Design the shaft of a stepper motor, 5,000 a year. Stations are in mm from the mounting face, negative towards the pulley.

- Pulley: bore 14, from −35 to −5, with a 5 x 5 x 25 key.
- Bearings 15 x 35 x 11: from 1.5 to 12.5 and from 137 to 148. Shoulders may touch up to 21 diameter. A circlip lies behind the front bearing, from 12.5 to 14, and its lugs reach in to 24.8 diameter.
- Rotor pack: bore 24, from 17.9 to 130.9, bonded. A tab 3.9 wide and 1.6 high in its bore sets the angle. A pressed ring of 23.92 bore follows, to 134.9.
- The pack holds axial ring magnets between steel cups. They pull the rotor sideways by 15 N for each micron off centre; the air gap is 0.1.
- Encoder: hub bore 8, from 161.3 to 171.8, with a set screw at 168.3. From 164.3 on, the bore has a flat on the screw's side, 3.6 from the axis. Its case has a 13.5 hole.

The belt pulls 220 N at −20, and torque reaches 10 N m. The front has no seal.

The magnets settle the material. A magnetic shaft would short each one from cup to cup, so it is austenitic 303, which also resists rust at the unsealed nose and cuts freely.

They settle the core too. Between bearings 135.5 mm apart, a 24 mm core has about 60 N a micron of stiffness, well above the 15 N of pull. A plain 15 mm shaft has 9 and would let the rotor touch.

A 26 mm collar stops the pack, and a groove 4 mm wide and 1.8 mm deep takes its tabs. Both bearing shoulders are 21 mm. The front one widens to the collar at 45°, and so passes the circlip's lugs by 0.4 mm a side. Behind the rear journal a 12 mm neck passes the encoder's case and ends in a shoulder at 161.3, which sets the disc's height. The 8 mm stub has a flat for the set screw, 3.5 mm from the axis, which also lets the flat in the hub's bore pass.

The keyway is the weakest section: as an 11 mm circle it sees 38 MPa of shear. The shaft is turned and milled, then its seats are ground between centres so that they share one axis. A grinding wheel cannot leave a sharp corner between a seat and its shoulder; a wheel radius of 0.5 mm would hold the rotor pack, with only 0.02 mm of play a side, 0.36 mm off the collar. So the core, both journals and the stub each have an undercut at the shoulder, 2 mm wide and 0.2 mm deep. It is turned before grinding, with a nose radius of 0.2 mm at most, so that its own corner stays below the seat.

The model, in OpenSCAD:

```openscad
// Shaft.

$fn = 96;

SHAFT_D = 14;
SHAFT_OUT = 35;
STATOR_SHEET = 0.35;
STATOR_SHEETS = 348;
STACK = STATOR_SHEET * STATOR_SHEETS;  // held to half a sheet by the count
ROTOR_BORE = 24;
GLUE_PLAY = 0.04;
ROTOR_GAP = 0.9;
JOURNAL_D = 15;
BEARING_W = 11;
JOURNAL_FIT = 0.005;  // the middle of k5
SHOULDER_D = 21;  // the shoulders touch the inner rings only
SHIM_T = 0.3;
WAVE_FITTED = 4.5;
SPIGOT_L = 2;
FRONT_L = 15;
FRONT_SEAT = 1.5;
REAR_L = 19;
REAR_SEAT = 16;
BOSS_H = 2;
STACK_END = FRONT_L + STACK;
PLATE_Z = STACK_END + REAR_L;
ENCODER_Z = PLATE_Z + BOSS_H;
ROTOR_Z = FRONT_L + SPIGOT_L + ROTOR_GAP;
REAR_BEARING_Z = STACK_END + REAR_SEAT - WAVE_FITTED - SHIM_T - BEARING_W;
HUB_FROM = 3.5;
SHAFT_STEP = -0.5;
END_CHAMFER = 0.5;
STEP_CHAMFER = 0.3;
CENTRE_D = 2.5;
CENTRE_DEPTH = CENTRE_D / 2 / tan(30);
COLLAR_D = 26;
NECK_D = 12;
STUB_D = 8;
STUB_PLAY = 0.01;
STUB_FLAT = 0.5;
FLAT_L = 9;
NECK_Z = REAR_BEARING_Z + BEARING_W + 1;
STUB_Z = ENCODER_Z + HUB_FROM;  // the encoder's hub stops on the neck
SHAFT_END = ENCODER_Z + 14.2;
KEY_W = 5;
KEY_L = 25;
KEY_DEPTH = 3;
KEY_Z = -19;
KEYWAY_W = KEY_W - 0.027;  // the middle of 5 P9
KEYWAY_L = KEY_L + 0.1;
TAB_WAY_W = 4;
TAB_WAY_DEPTH = 1.8;
UNDERCUT_W = 2;  // turned with a nose radius of 0.2 at most, which is not drawn
UNDERCUT_DEPTH = 0.2;
EPS = 0.01;

function reverse(points) = [for (i = [len(points) - 1 : -1 : 0]) points[i]];

// Radius and z from a shoulder to its ground seat, with room for the wheel to run out; way points along the seat.
function undercut(seat, shoulder, way) =
    let (root = seat - UNDERCUT_DEPTH)
    [
        [root, shoulder],
        [root, shoulder + way * (UNDERCUT_W - UNDERCUT_DEPTH)],
        [seat, shoulder + way * UNDERCUT_W]
    ];

// Radius and z from the nose to the stub, with a lead-in at each step.
// The thick core stands up to the side pull of the magnets.
function shaft_profile() =
    let (
        nose = SHAFT_D / 2,
        journal = (JOURNAL_D + JOURNAL_FIT) / 2,
        collar = COLLAR_D / 2,
        core = (ROTOR_BORE - GLUE_PLAY) / 2,
        neck = NECK_D / 2,
        stub = (STUB_D - STUB_PLAY) / 2,
        shoulder = FRONT_SEAT + BEARING_W,
        abutment = SHOULDER_D / 2,
        c = STEP_CHAMFER
    )
    [
        [nose - END_CHAMFER, -SHAFT_OUT],
        [nose, END_CHAMFER - SHAFT_OUT],
        [nose, SHAFT_STEP],
        [journal, SHAFT_STEP + journal - nose],
        each reverse(undercut(journal, shoulder, -1)),
        [abutment, shoulder],
        [collar, shoulder + collar - abutment],
        [collar, ROTOR_Z - c],
        [collar - c, ROTOR_Z],
        each undercut(core, ROTOR_Z, 1),
        [core, REAR_BEARING_Z - core + abutment],
        [abutment, REAR_BEARING_Z],
        each undercut(journal, REAR_BEARING_Z, 1),
        [journal, NECK_Z - c],
        [journal - c, NECK_Z],
        [neck, NECK_Z],
        [neck, STUB_Z - c],
        [neck - c, STUB_Z],
        each undercut(stub, STUB_Z, 1),
        [stub, SHAFT_END - c],
        [stub - c, SHAFT_END]
    ];

centres = [
    [CENTRE_D / 2, SHAFT_END],
    [0, SHAFT_END - CENTRE_DEPTH],
    [0, CENTRE_DEPTH - SHAFT_OUT],
    [CENTRE_D / 2, -SHAFT_OUT]
];

// A round-ended way along z, cut from x = floor_x outwards.
module way(from, to, width, floor_x, depth) {
    translate([floor_x, 0, 0])
        rotate([90, 0, 90])
            linear_extrude(depth)
                hull()
                    for (z = [from + width / 2, to - width / 2])
                        translate([0, z]) circle(d = width);
}

module shaft() {
    difference() {
        rotate_extrude() polygon(concat(shaft_profile(), centres));

        way(KEY_Z - KEYWAY_L / 2, KEY_Z + KEYWAY_L / 2, KEYWAY_W, SHAFT_D / 2 - KEY_DEPTH, SHAFT_D);

        // for the tabs of the rotor sheets
        way(ROTOR_Z - TAB_WAY_W / 2, REAR_BEARING_Z + TAB_WAY_W, TAB_WAY_W, ROTOR_BORE / 2 - TAB_WAY_DEPTH, COLLAR_D);

        translate([STUB_D / 2 - STUB_FLAT, -STUB_D / 2, SHAFT_END - FLAT_L])
            cube([STUB_D, STUB_D, FLAT_L + EPS]);
    }
}

shaft();
```
